This housing is a robot's wrist. It tilts between two side plates, whose inner faces are at z = ±34, and holds the drive that spins the tool. The origin is on the tilt axis, z; the tool points along −y. A fixed wall stands behind, 65.5 from the tilt axis.

The tilt reducer comes in from +z. Its housing is 50 across and its output face is at z = 20, with a 32 mm pilot, four M3 screws on a 24 circle and a 3 mm dowel on that circle at −45°. It gives 8 N m.

The tool drive enters along y. Its reducer has a body 45 across and 14 long, and six M3 screws on a 52 circle in a flange that bears at y = −48. Behind it come an adapter 40 across and a motor 28.2 square with its encoder, up to y = 35. Its plugs face +x, between y = 20 and 31, and must be reachable. A lid 9 thick closes the −z side and carries the second tilt bearing; two 3 mm dowels place it and four M3 screws hold it. A 4 mm air tube leaves on the −x side. Fifty a year are built.

The body is milled from one block of 6061, so both reducer seats share one piece. It is 66 wide, 1 clear of each plate, and cut to a radius of 61 about the tilt axis, 4.5 short of the wall behind.

The tool reducer sits in a 45.02 bore in a round nose, 62 across, which leaves 8.5 of wall for its screws. A 41 mm way behind lets the adapter and motor in through the nose.

The tilt side is tight. The motor reaches z = 14.1 and the reducer's face is at 20, so the floor between is at 16.5 and 3.5 thick. The four screws carry 8 / 0.012 = 667 N by friction, 167 N each.

The other walls are 4 thick, with 7.5 corners for the cutter, but for one spot. Between y = −26 and −18 the 41 mm way rises to z = 20.5 under the tilt reducer's recess, whose floor is at 22, and leaves 1.5. A 43 x 24 window on the +x side reaches the motor's plugs and has threads for a cover. Slots behind the motor let its heat out. A 7 mm hole takes the tube's grommet.

CAD program (CadQuery, mm):

```python
"""Wrist body."""

import math
import cadquery as cq

GAP = 1
PITCH = {2.5: 0.45, 3: 0.5}
CLEARANCE = {3: 3.4}  # ISO 273, medium
LEAD_IN = 0.5
PRESS, SLIP = 0.02, 0.02  # a dowel's hole under and over its size
TRAY_CORNER = 7.5
SMALL_CORNER = 5.5
BOSS_R = 4
FORK_IN = 34
WRIST_HALF, WRIST_LONG, WRIST_R, WRIST_CORNER, WRIST_EDGE = FORK_IN - GAP, 32, 61, 8, 3
NOSE_D, NOSE_ROOT, NOSE_END = 62, 41, 48
VENT_R, VENT_W, VENT_X = (42, 51), 2.5, 21
WRIST_WALL, WRIST_LID_T, WRIST_LID_EDGE, WRIST_FLOOR, WRIST_STEP, MOTOR_BORE, MOTOR_BORE_DEPTH = 4, 9, -26, 16.5, 33, 41, 30
WRIST_LID_SCREWS, WRIST_DOWELS = [(x, y) for x in (-25, 25) for y in (-19, 29)], [(-26, 21), (26, 21)]
GROMMET_AT = (0, -17)
GROMMET_HOLE = 7
WRIST_COVER = (-31, -23, 46, 29)
WRIST_COVER_INSET, WRIST_WINDOW, WRIST_WINDOW_DEPTH = 5, (-6, -11, 37, 13), 12  # the J6 plugs are reached through the window
J5_D, J5_FRONT, J5_FLANGE, J5_OUTPUT, J5_BOLTS, J5_OUTPUT_CIRCLE, J5_SCREW = 50, 3, 11, 32, 4, 24, 3
J6_FRONT, J6_FLANGE, J6_LENGTH, J6_BODY, J6_CIRCLE = 2, 7.5, 23.5, 45, 52
PILOT_DEPTH = 2
OUTPUT_DOWEL = 3


def polar(radius, angle):
    return radius * math.cos(math.radians(angle)), radius * math.sin(math.radians(angle))


def circle_of(count, diameter, start=0):
    return [polar(diameter / 2, start + 360 * k / count) for k in range(count)]


def tapped(face, points, size, depth, way=-1):
    """Threads and their core holes, which run down from a face, or up with way=1."""
    core = size - PITCH[size]
    drilled = depth + 3 * PITCH[size]
    threads = face.pushPoints(points).circle(size / 2).extrude(way * depth)
    return threads.union(face.pushPoints(points).circle(core / 2).extrude(way * drilled))


WRIST_LID_FACE = WRIST_LID_T - WRIST_HALF
J5_FACE = FORK_IN - J5_FRONT - J5_FLANGE
J5_RECESS = J5_FACE + PILOT_DEPTH
WRIST_COVER_SCREWS = [(y, z) for y in (WRIST_COVER[0] + WRIST_COVER_INSET, WRIST_COVER[2] - WRIST_COVER_INSET) for z in (WRIST_COVER[1] + WRIST_COVER_INSET, WRIST_COVER[3] - WRIST_COVER_INSET)]


def wrist_outline(z, bottom, inset=0, corner=WRIST_CORNER):
    """Straight sides and a round end, with the corners between them rounded."""
    side, end = WRIST_LONG - inset, WRIST_R - inset
    x = side - corner
    y = math.sqrt((end - corner) ** 2 - x**2)
    k = end / (end - corner)
    return (
        cq.Workplane("XY", origin=(0, 0, z))
        .moveTo(-side, bottom)
        .lineTo(side, bottom)
        .lineTo(side, y)
        .tangentArcPoint((k * x, k * y), relative=False)
        .threePointArc((0, end), (-k * x, k * y))
        .tangentArcPoint((-side, y), relative=False)
        .close()
    )


def vent(radius):
    half = math.degrees(math.asin(VENT_X / radius))
    inner, outer = radius - VENT_W / 2, radius + VENT_W / 2
    return (
        cq.Workplane("XY", origin=(0, 0, WRIST_HALF - WRIST_WALL))
        .moveTo(*polar(outer, 90 - half))
        .threePointArc((0, outer), polar(outer, 90 + half))
        .tangentArcPoint(polar(inner, 90 + half), relative=False)
        .threePointArc((0, inner), polar(inner, 90 - half))
        .tangentArcPoint(polar(outer, 90 - half), relative=False)
        .close()
        .extrude(WRIST_WALL)
    )


def wrist_window():
    y0, z0, y1, z1 = WRIST_WINDOW
    return (
        cq.Workplane("YZ", origin=(WRIST_LONG - WRIST_WINDOW_DEPTH, 0, 0))
        .moveTo((y0 + y1) / 2, (z0 + z1) / 2)
        .rect(y1 - y0, z1 - z0)
        .extrude(WRIST_WINDOW_DEPTH)
        .edges("|X")
        .fillet(SMALL_CORNER)
    )


def wrist_room():
    """What a cutter can clear inside the wall and round the bosses: the reach of its centre, grown by its radius."""
    inset = WRIST_WALL + TRAY_CORNER
    reach = (
        cq.Workplane("XY", origin=(0, 0, WRIST_LID_FACE))
        .circle(WRIST_R - inset)
        .extrude(-1)
        .intersect(
            cq.Workplane("XY", origin=(0, WRIST_LID_EDGE + inset, 0))
            .box(2 * (WRIST_LONG - inset), 2 * WRIST_R, 2 * WRIST_HALF, centered=(True, False, True))
        )
    )
    for points in (WRIST_LID_SCREWS, WRIST_DOWELS):
        reach = reach.cut(cq.Workplane("XY").pushPoints(points).circle(BOSS_R + TRAY_CORNER).extrude(WRIST_HALF, both=True))
    return (
        reach.faces(">Z")
        .wires()
        .toPending()
        .offset2D(TRAY_CORNER)
        .extrude(WRIST_FLOOR - WRIST_LID_FACE, combine=False)
    )


nose, corner = NOSE_D / 2, WRIST_R
body = (
    wrist_outline(-WRIST_HALF, -NOSE_END)
    .extrude(2 * WRIST_HALF)
    .faces("|Z")
    .edges("not <Y")
    .fillet(WRIST_EDGE)
)

# round nose
body = body.cut(
    cq.Workplane("XY")
    .polyline([(nose, -NOSE_END - 1), (corner, -NOSE_END - 1), (corner, corner - nose - NOSE_ROOT), (nose, -NOSE_ROOT)])
    .close()
    .revolve(360, (0, 0), (0, 1))
)

# lid seat
body = body.cut(
    cq.Workplane("XY", origin=(0, WRIST_LID_EDGE, -WRIST_HALF))
    .box(2 * WRIST_R, WRIST_R + 1 - WRIST_LID_EDGE, WRIST_LID_T, centered=(True, False, False))
)

# room, and its deeper end
body = body.cut(wrist_room())
body = body.cut(
    wrist_outline(WRIST_FLOOR, WRIST_STEP, WRIST_WALL, TRAY_CORNER)
    .extrude(WRIST_HALF - WRIST_WALL - WRIST_FLOOR)
    .edges("|Z")
    .edges("<Y")
    .fillet(TRAY_CORNER - 0.1)
)

for radius in VENT_R:
    body = body.cut(vent(radius))
body = body.cut(wrist_window())

# reducer recess and output pilot
recess, pilot = J5_D / 2 + GAP, (J5_OUTPUT + SLIP) / 2
body = body.cut(
    cq.Workplane("XZ")
    .polyline([
        (0, J5_FACE),
        (pilot, J5_FACE),
        (pilot, J5_RECESS - LEAD_IN),
        (pilot + LEAD_IN, J5_RECESS),
        (recess, J5_RECESS),
        (recess, WRIST_HALF),
        (0, WRIST_HALF),
    ])
    .close()
    .revolve(360, (0, 0), (0, 1))
)

# output screws and output dowel
floor = cq.Workplane("XY", origin=(0, 0, WRIST_FLOOR))
body = body.cut(
    floor.pushPoints(circle_of(J5_BOLTS, J5_OUTPUT_CIRCLE))
    .circle(CLEARANCE[J5_SCREW] / 2)
    .extrude(J5_FACE - WRIST_FLOOR)
)
body = body.cut(
    floor.pushPoints([polar(J5_OUTPUT_CIRCLE / 2, -180 / J5_BOLTS)])
    .circle((OUTPUT_DOWEL - PRESS) / 2)
    .extrude(J5_FACE - WRIST_FLOOR)
)

# reducer seat and motor way
seat, seat_depth = (J6_BODY + SLIP) / 2, J6_LENGTH - J6_FRONT - J6_FLANGE + 1
body = body.cut(
    cq.Workplane("XY")
    .polyline([
        (0, -NOSE_END),
        (seat + LEAD_IN, -NOSE_END),
        (seat, -NOSE_END + LEAD_IN),
        (seat, -NOSE_END + seat_depth),
        (MOTOR_BORE / 2, -NOSE_END + seat_depth),
        (MOTOR_BORE / 2, -NOSE_END + MOTOR_BORE_DEPTH),
        (0, -NOSE_END + MOTOR_BORE_DEPTH),
    ])
    .close()
    .revolve(360, (0, 0), (0, 1))
)

# reducer screws
body = body.cut(tapped(cq.Workplane("XZ", origin=(0, -NOSE_END, 0)), circle_of(6, J6_CIRCLE, 30), 3, 8))

# lid screws and lid dowels
lid_face = cq.Workplane("XY", origin=(0, 0, WRIST_LID_FACE))
body = body.cut(tapped(lid_face, WRIST_LID_SCREWS, 3, 7, way=1))
body = body.cut(lid_face.pushPoints(WRIST_DOWELS).circle((3 - PRESS) / 2).extrude(6))

# air tube
body = body.cut(
    cq.Workplane("YZ", origin=(-WRIST_LONG, *GROMMET_AT))
    .circle(GROMMET_HOLE / 2)
    .extrude(WRIST_WALL)
)

# cover screws
body = body.cut(tapped(cq.Workplane("YZ", origin=(WRIST_LONG, 0, 0)), WRIST_COVER_SCREWS, 2.5, 5.5))

result = body
```
